We need 60 a year of a cross frame for a drone's pod, standing at the rear end of the lift batteries. Measured from the pod's centre and its widest line, the shell's inside is about 113 mm to each side and 150 mm up and down; a strip 24 mm high and 1.5 mm thick runs along each side at that line, and the frame is lowered in past both. A 6 mm floor, its top 87 mm below the line, enters with two 30 mm tabs at ±35 mm and brings 104 N at 4 g. Two 10 mm square rails end here at ±92 mm, their tops 37 mm above the line. Two battery sockets, 30 by 15 mm with M3 screws 20 mm to each side, sit at ±60 mm and 15 mm above the line, and thin leads run forward at ±78.5 mm, 72 to 88 mm up.

The load is small: 104 N on two 30 mm tabs in a 4 mm sheet presses 0.43 MPa. Plywood of 4 mm is enough, and a laser cuts the outline and every slot in one go, so the frame itself locates floor, rails and sockets.

Three windows take out mass. The upper one is 160 mm wide, which just lets the leads at ±78.5 mm through. Between it and the middle window I keep a band 45 mm high for the sockets. Their 15.4 mm openings leave about 14 mm of wood above and 15 mm below, which takes the push of a hand on the plug.

The slots for tabs and rails are 0.2 mm larger than what enters them, for glue. Below the top of the side strips the frame is cut back by about 2 mm on each side. Without that step it couldn't be lowered between them.

The model, in CadQuery:

```python
"""Battery frame."""

import math
import cadquery as cq

POD_WALL = 1.5
PARTING = 368  # height of the widest line, where the moulds part
POD_DRAFT = 2.6
POD_ROWS = [  # y, half width, belly z, deck z, shoulder radius, bilge radius
    (-930, 0, PARTING, PARTING, 60, 90),
    (-915, 34, 337, 398, 55, 85),
    (-880, 57, 306, 430, 42, 80),
    (-820, 77, 268, 459, 26, 72),
    (-745, 91, 241, 478, 18, 66),
    (-600, 107, 222, 502, 20, 63),
    (-420, 115, 216, 520, 22, 60),
    (-200, 116, 214, 523, 22, 60),
    (50, 115, 214, 522, 22, 60),
    (250, 112, 225, 519, 22, 58),
    (370, 103, 249, 516, 20, 54),
    (490, 87, 295, 512, 18, 48),
]
NOSE = POD_ROWS[0][0]
FORE_HATCH = [(-678, 445), (-657, 445), (-415, 480)]  # y and z along the skirt; it starts level
BOND = 0.1  # glue line
TAB_X, TAB_W = 35, 30
FRAME_T, FLOOR_T = 4, 6
NOSE_FLOOR_Z = 281
SEAM_STRIP = (1.5, 24)  # thickness, height: belly and deck both lap on to it
RAIL, RAIL_X, TRAY_Z = 10, 92, 405
PACK_PLUG = (30, 15, 24)
PACK_PLUG_AT = (60, 383)
PLUG_SCREW_X = 20
sin, cos, tan = (lambda a, f=f: f(math.radians(a)) for f in (math.sin, math.cos, math.tan))


def between(rows, t):
    """The row at t, on curves that pass through the given rows and never overshoot them."""
    rates = [[(v - u) / (b[0] - a[0]) for u, v in zip(a, b)] for a, b in zip(rows, rows[1:])]
    slopes = [rates[0], *([2 * p * q / (p + q) if p * q > 0 else 0 for p, q in zip(a, b)] for a, b in zip(rates, rates[1:])), rates[-1]]
    k = min(max(sum(r[0] <= t for r in rows) - 1, 0), len(rows) - 2)
    h = rows[k + 1][0] - rows[k][0]
    u = (t - rows[k][0]) / h
    return [(1 + 2 * u) * (1 - u) ** 2 * a + u * (1 - u) ** 2 * h * p + u * u * (3 - 2 * u) * b + u * u * (u - 1) * h * q for a, b, p, q in zip(rows[k], rows[k + 1], slopes[k], slopes[k + 1])]


POD_CURVES = [(math.sqrt(y - NOSE), w, high - PARTING, PARTING - low, shoulder, bilge) for y, w, low, high, shoulder, bilge in POD_ROWS]


def pod_size(y, wall):
    """Half width, height above and depth below the parting, shoulder and bilge radius at y, a wall inside the skin."""
    size = between(POD_CURVES, math.sqrt(y - NOSE))[1:]
    for column in range(3):
        low, high = 0, POD_CURVES[-1][0]
        for _ in range(30):
            q = (low + high) / 2
            here = between(POD_CURVES, q)[column + 1]
            slope = math.atan2((between(POD_CURVES, q + 1e-4)[column + 1] - here) / 1e-4, 2 * q)
            low, high = (q, high) if NOSE + q * q + wall * math.sin(slope) < y else (low, q)
        size[column] = here - wall * math.cos(slope)
    return [*size[:3], size[3] - wall, size[4] - wall]


def corner(b, c, d):
    """Points after b on the quarter ellipse from b to d, whose end tangents meet at c."""
    middle = b + d - c
    return [middle + (b - middle) * cos(a) + (d - middle) * sin(a) for a in range(5, 91, 5)]


def pod_outline(size):
    """The section above and below the parting, in XY: drafted sides, round corners and flats."""
    half = size[0]
    outline = cq.Workplane("XY").moveTo(half, 0)
    for side, high, radius in ((1, size[1], size[3]), (-1, size[2], size[4])):
        wide = lambda h: half - h * tan(POD_DRAFT)
        rx, rz = 0.94 * wide(high) * math.tanh(radius / (0.94 * wide(high))), 0.94 * high * math.tanh(1.2 * radius / (0.94 * high))
        b, c, d = (cq.Vector(side * x, side * h) for x, h in ((wide(high - rz), high - rz), (wide(high), high), (wide(high) - rx, high)))
        e, f, g = (cq.Vector(-p.x, p.y) for p in (d, c, b))
        outline = (
            outline.lineTo(b.x, b.y)
            .spline(corner(b, c, d), includeCurrent=True)
            .lineTo(e.x, e.y)
            .spline(corner(e, f, g), includeCurrent=True)
            .lineTo(-side * half, 0)
        )
    return outline.close()


SEAM_STRIP_INSET = SEAM_STRIP[1] / 2 * tan(POD_DRAFT) + BOND + SEAM_STRIP[0] / 2  # of its middle, from the widest line


def slots(points, width, height):
    """Rectangular cutters through the frame, centred on the points."""
    return cq.Workplane("XY").pushPoints(points).box(width, height, 2 * FRAME_T)


ahead, behind = (pod_size(FORE_HATCH[-1][0] + s * FRAME_T / 2, POD_WALL + BOND / 2) for s in (-1, 1))
size = [*map(min, ahead[:3], behind[:3]), *map(max, ahead[3:], behind[3:])]
result = pod_outline(size).extrude(FRAME_T / 2, both=True)

# it goes down between the seam strips
strip_x = size[0] - SEAM_STRIP_INSET - SEAM_STRIP[0] / 2 - BOND + 5
result = result.cut(slots([(s * strip_x, SEAM_STRIP[1] / 2 + 0.5 - 50) for s in (1, -1)], 10, 100))

# windows: width, from z, to z, radius
for width, low, high, radius in [(160, 405, 495, 25), (150, 297, 360, 25), (110, 233, 261, 13)]:
    window = cq.Workplane("XY").box(width, high - low, 2 * FRAME_T).edges("|Z").fillet(radius)
    result = result.cut(window.translate((0, (low + high) / 2 - PARTING, 0)))

# floor tabs and rails
result = result.cut(slots([(x, NOSE_FLOOR_Z - FLOOR_T / 2 - PARTING) for x in (TAB_X, -TAB_X)], TAB_W + 2 * BOND, FLOOR_T + 2 * BOND))
result = result.cut(slots([(x, TRAY_Z - RAIL / 2 - PARTING) for x in (RAIL_X, -RAIL_X)], RAIL + 2 * BOND, RAIL + 2 * BOND))

# pack plugs and their screws
sockets = [(s * PACK_PLUG_AT[0], PACK_PLUG_AT[1] - PARTING) for s in (1, -1)]
screws = [(x + k * PLUG_SCREW_X, z) for x, z in sockets for k in (1, -1)]
result = result.cut(cq.Workplane("XY").pushPoints(screws).circle(3.4 / 2).extrude(FRAME_T, both=True))
result = result.cut(slots(sockets, PACK_PLUG[0] + 0.4, PACK_PLUG[1] + 0.4))
```
